On top of each gas tank there is a single G3/4 socket, and five small devices have to share it. Design the piece that joins them.

The socket's face is zero, with a copper ring of 27 x 32 mm, 2 mm thick, on it. The thread below is 30 mm deep. The relief valve goes on the axis, pointing up; it has a 7 mm bore, and nothing may ever shut it off from the tank. A pressure sensor, a hand bleed cock and two fittings point sideways, 90° apart. All five have G1/4 studs 10 mm long, with hexagons of up to 19 mm.

Pressure reaches 1.1 MPa, which lifts the piece with 1.1 x π/4 x 27² = 630 N. The gas is dry air or nitrogen, partly drawn off for oxygen analysis. There are two tanks in a machine: 300 a year.

Five G1/4 ports on one G3/4 thread suggest a square block, with a flat face for each side fitting.

A straight 11.8 mm bore runs from the stud to the relief valve. It has nearly three times the area of the valve's own 7 mm bore, and no other device lies in its way.

The width of 40 mm comes from the side ports. Their threads are 13 mm deep for 10 mm studs and end 7 mm from the axis. Each has a radius of 6.6 mm, so neighbours just miss each other; in a narrower block they would cut together. With the side ports 20 mm up in a height of 44 mm, 4 mm of metal remains between them and the top thread.

304 needs no coating that could shed into the sample. Square bar in a four-jaw chuck gets its stud turned and bore drilled; the side ports follow in a jig.

CAD program (OpenSCAD, mm):

```openscad
// Tank manifold. Carries the relief valve on top and four G1/4 tappings round it.
// z = 0 is the underside of the block, which lies on the copper ring, 2 mm above the socket's face.

$fn = 96;

G34 = [26.441, 1.814];  // diameter, pitch
G14 = 13.157;
STUD = 14;
MANIFOLD_W = 40;
MANIFOLD_H = 44;
MANIFOLD_PORT = 20;
MANIFOLD_BORE = 11.8;
MANIFOLD_TAP = 13;
MANIFOLD_DRILL = 17;
eps = 0.01;

module rod(d, start, end) {
    translate([0, 0, start]) cylinder(d = d, h = end - start);
}

// An outside thread, from the chamfer at its tip to the relief at its shoulder.
module stud(size, length) {
    r = size[0] / 2;
    deep = round(7.5 * size[1]) / 10;
    wide = ceil(15 * size[1]) / 10;
    rotate_extrude()
        polygon([
            [0, -length],
            [r - deep, -length],
            [r, deep - length],
            [r, -wide - deep],
            [r - deep, -wide],
            [r - deep, eps],
            [0, eps]
        ]);
}

difference() {
    union() {
        translate([-MANIFOLD_W / 2, -MANIFOLD_W / 2, 0])
            cube([MANIFOLD_W, MANIFOLD_W, MANIFOLD_H]);
        stud(G34, STUD);
    }
    rod(MANIFOLD_BORE, -STUD - eps, MANIFOLD_H + eps);
    rod(G14, MANIFOLD_H - MANIFOLD_TAP, MANIFOLD_H + eps);
    for (way = [0, 90, 180, 270])
        translate([0, 0, MANIFOLD_PORT]) rotate([0, 90, way]) {
            rod(MANIFOLD_BORE, MANIFOLD_W / 2 - MANIFOLD_DRILL, MANIFOLD_W / 2 + eps);
            rod(G14, MANIFOLD_W / 2 - MANIFOLD_TAP, MANIFOLD_W / 2 + eps);
        }
}
```
